- Lies between two battery packs and the metal tray under them, on a spraying drone.
- Packs: 208 × 64 × 90 mm, 2.075 kg each, side by side on their long edges, strapped down. Their soft undersides must not touch metal.
- Tray, from its centre: 200 × 126 mm, corners 6 mm.
- Its windows must stay open to the air: one with x −26 to 34, y −52 to 52; six more with x −90 to −50 and 58 to 90, each at y −53 to −33, −15 to 15 and 33 to 53.
- Four screw heads stand on the tray at (±72, ±24), 7.6 mm across and 2.2 mm high.
- Landings of 3 g. The mat must stay put while packs are changed. 200 a year.

The packs need something soft that stays on the tray, so the mat is self-adhesive foam. A laser cuts its outline and openings without a die, which suits 200 a year.

Thickness follows from the screw heads. They stand 2.2 mm high, and 5 mm of foam leaves 2.8 mm for squeezing before a pack touches steel. Holes of 10 mm let the foam lie flat round the 7.6 mm heads.

Outline and windows repeat the tray's, so air reaches the packs from below and no loose edge hangs over a window for a pack to catch. What remains is about 13,700 mm². Both packs weigh 41 N, so the foam carries 3 kPa at rest and 9 kPa in a 3 g landing. How far it sinks under the straps is to be tested.

The part in build123d (millimetres):

```python
"""Pack mat."""

from build123d import *

PACK_SPACERS = [(x, y) for x in (-72, 72) for y in (-24, 24)]  # the tray's four screw heads
MAT = 5
MAT_HOLE = 10
PACK_TRAY = (200, 126)
PACK_WINDOWS = [(-26, 34, -52, 52), *[(x0, x1, y0, y1) for x0, x1 in ((-90, -50), (58, 90)) for y0, y1 in ((-53, -33), (-15, 15), (33, 53))]]


def outline(points, plane=Plane.XY):
    """A sketch through corner points; a third number rounds that corner."""
    with BuildSketch(plane) as sketch:
        with BuildLine():
            Polyline(*[p[:2] for p in points], close=True)
        make_face()
        for p in points:
            if len(p) == 3:
                fillet(sketch.vertices().sort_by_distance((*p[:2], 0))[0], p[2])
    return sketch.sketch


def panel(x0, x1, y0, y1, radius=0, plane=Plane.XY):
    """A rectangle between those sides."""
    return outline([(x, y, radius)[:3 if radius else 2] for x, y in ((x0, y0), (x1, y0), (x1, y1), (x0, y1))], plane)


def pack_windows():
    with BuildSketch() as sketch:
        add([panel(*window, 4) for window in PACK_WINDOWS])
    return sketch.sketch


with BuildPart() as mat:
    with BuildSketch():
        RectangleRounded(*PACK_TRAY, 6)
        add(pack_windows(), mode=Mode.SUBTRACT)
        with Locations(*PACK_SPACERS):
            Circle(MAT_HOLE / 2, mode=Mode.SUBTRACT)
    extrude(amount=MAT)

result = mat.part
```
